- Holds the wire arm that lays yarn on a winder's spool, and swings it through a slot in the housing's side.
- Datum: its upright pivot; heights above the table.
- Pivot: fixed post, ø6 at its lower end and drafted to ø6.3 at the upper thrust face; the screw inside swells it by another 0.1 mm; thrust faces at 4.3 and 21.2 mm.
- Wire: ø2 spring steel at 6.35 mm height, running outward 6.5 mm beside the pivot. Its inner end turns 12 mm crosswise, 8.8 mm from the pivot.
- Rocker: a ring with a bore of 12.2 mm at its top and 12.4 mm at its lower end, 10.9 to 20.9 mm high, turns on this part. In it a 4 mm ball, 18.4 mm high, presses inward with 9 N, 117° round from the wire. It must hold in normal winding and slip at about 120 N·mm.
- Slot: its outer face is 20.4 mm from the pivot, 2.2 to 9 mm high; lint should stay out.
- Snagged yarn: 28 N on the wire's eye, 30 mm outside the housing and 27 mm above the wire.
- 50,000 a year.

A thin wire that must neither turn nor pull out is best moulded in. Its crosswise end lies flat in the parting face of a two-plate mould, and acetal closes round it.

- **Plate:** 4 mm thick, which leaves 1 mm above and below the wire. It is an 87° sector of 21 mm radius, so its rim stands about 0.6 mm proud of the slot's outer face.
- **Skirt:** the rim reaches down to 3.1 mm and screens the slot beside the wire.
- **Drum:** ø12, for the rocker's ring. A V notch with 45° flanks takes the ball: 9 N at 7 mm gives 63 N·mm without friction, and about 120 is expected with it.
- **Braces:** two ribs, 2.5 mm high, lead the yarn's pull from the plate into the drum.
- **Bore:** 6.2 mm at the bottom and 6.5 mm at the top, drafted like the post, which still runs free on the swollen post.

The snag load bends the plate hard where the wire leaves it; that is to be tested.

The part in FreeCAD (millimetres):

```python
"""Guide holder."""

from math import radians, sqrt, tan
import FreeCAD as App
import Part
from FreeCAD import Vector

draft = 1
end_play = 0.3
snug = 0.05
close_play = 0.2  # in the guide's drive, whose lever magnifies it
small_r = 0.5
edge_break = 0.3
post_d = 6
hub_d = 9.6
hub_top = 21.2
web = 2
holder_d = 42
holder_z = 3.1
wire_z = 6.35
plate_t, skirt_from, skirt_arc = 4, 228, 87
dimple_r, dimple_from, dimple_arc = 12, 258, 50  # cores the holder's plate beside the wire
brace_r, brace_h, brace_angles = 16, 2.5, (242, 292)
rocker_angle = 102
wire_d, wire_bend, wire_offset, wire_out = 2, 4, 6.5, 43
hook_y, hook_l = -8.8, 12  # the wire's inner end, which the holder is moulded round
drum_d, notch_r, ball_d, detent_angle = 12, 4.2, 4, -75
ball_z = hub_top - end_play - ball_d / 2 - 0.5
fine = tan(radians(draft / 2))  # the drum, its notch and the bore have half the draft

origin, up = Vector(0, 0, 0), Vector(0, 0, 1)


def sector(points, start, arc):
    """A profile of (radius, z) points, revolved about the z axis from the start angle."""
    points = [Vector(r, 0, z) for r, z in points]
    face = Part.Face(Part.makePolygon(points + points[:1]))
    return face.revolve(origin, up, arc).rotated(origin, up, start)


def notch_wire(notch_at, r, z):
    """The notch's section: a square corner of radius r that points at the axis, open past the drum's rim."""
    depth = (ball_d / 2 - small_r) * sqrt(2)
    x, side = notch_at - depth, r / sqrt(2)
    a, b = Vector(x - side, side, z), Vector(x - side, -side, z)
    c = Vector(notch_at, -depth - r * sqrt(2), z)
    d = Vector(notch_at, depth + r * sqrt(2), z)
    return Part.Wire([
        Part.Arc(a, Vector(x - r, 0, z), b).toShape(),
        Part.makeLine(b, c),
        Part.makeLine(c, d),
        Part.makeLine(d, a),
    ])


def holder_form():
    """The guide holder without the wire, which lies at z = 0."""
    under, over, skirt, top = -plate_t / 2, plate_t / 2, holder_z - wire_z, hub_top - end_play - wire_z
    notch_at = notch_r + (ball_d - 2 * (top + wire_z - ball_z) * fine) / sqrt(2)
    notch = Part.makeLoft(
        [notch_wire(notch_at, small_r - top * fine, 0), notch_wire(notch_at, small_r, top)], True, True
    ).rotated(origin, up, rocker_angle + detent_angle)
    drum = Part.makeCone(drum_d / 2 + top * fine, drum_d / 2, top).cut(notch)

    # a thick sector with a skirt
    holder = sector(
        [(0, under), (holder_d / 2 - web, under), (holder_d / 2 - web, skirt), (holder_d / 2 - snug, skirt),
         (holder_d / 2, 0), (holder_d / 2, over), (0, over)],
        skirt_from, skirt_arc,
    )
    dimple = sector(
        [(dimple_r, under), (holder_d / 2 - web, under), (holder_d / 2 - web, under + plate_t / 2),
         (dimple_r, under + plate_t / 2)],
        dimple_from, dimple_arc,
    )
    holder = holder.cut(dimple)

    # braces carry the yarn's pull from the wire into the drum, and the rocker rests on them
    foot, crest = web / 2, web / 2 - brace_h * tan(radians(draft))
    brace_l = brace_r - web / 2
    section = Part.Face(Part.makePolygon([
        Vector(-foot, 0, over),
        Vector(foot, 0, over),
        Vector(crest, 0, over + brace_h),
        Vector(-crest, 0, over + brace_h),
        Vector(-foot, 0, over),
    ]))
    brace_end = Part.makeCone(foot, crest, brace_h, Vector(0, brace_l, over), up, 180)
    brace = section.extrude(Vector(0, brace_l, 0)).fuse(brace_end)
    for angle in brace_angles:
        holder = holder.fuse(brace.rotated(origin, up, angle - 90))

    hub = Part.makeCylinder(hub_d / 2, -under, Vector(0, 0, under))
    bore_r = (post_d + close_play) / 2
    bore = Part.makeCone(bore_r, bore_r + (top - under) * fine, top - under, Vector(0, 0, under))
    return holder.fuse(hub).fuse(drum).cut(bore)


def make_yarn_guide():
    """The guide's wire, from its hook out past the holder's rim."""
    hook = Vector(hook_l - wire_offset, hook_y, 0)
    bend_start = Vector(wire_bend - wire_offset, hook_y, 0)
    bend_end = Vector(-wire_offset, hook_y - wire_bend, 0)
    bend_centre = Vector(bend_start.x, bend_end.y, 0)
    bend_middle = bend_centre + Vector(-1, 1, 0) * (wire_bend / sqrt(2))
    path = Part.Wire([
        Part.makeLine(hook, bend_start),
        Part.Arc(bend_start, bend_middle, bend_end).toShape(),
        Part.makeLine(bend_end, Vector(-wire_offset, -wire_out, 0)),
    ])
    profile = Part.Wire(Part.makeCircle(wire_d / 2, hook, Vector(1, 0, 0)))
    guide = path.makePipeShell([profile], True, False)
    end = max(guide.Faces, key=lambda face: face.CenterOfMass.x)
    return guide.makeChamfer(edge_break, end.Edges)


result = holder_form().cut(make_yarn_guide()).removeSplitter()
Part.show(result)
```
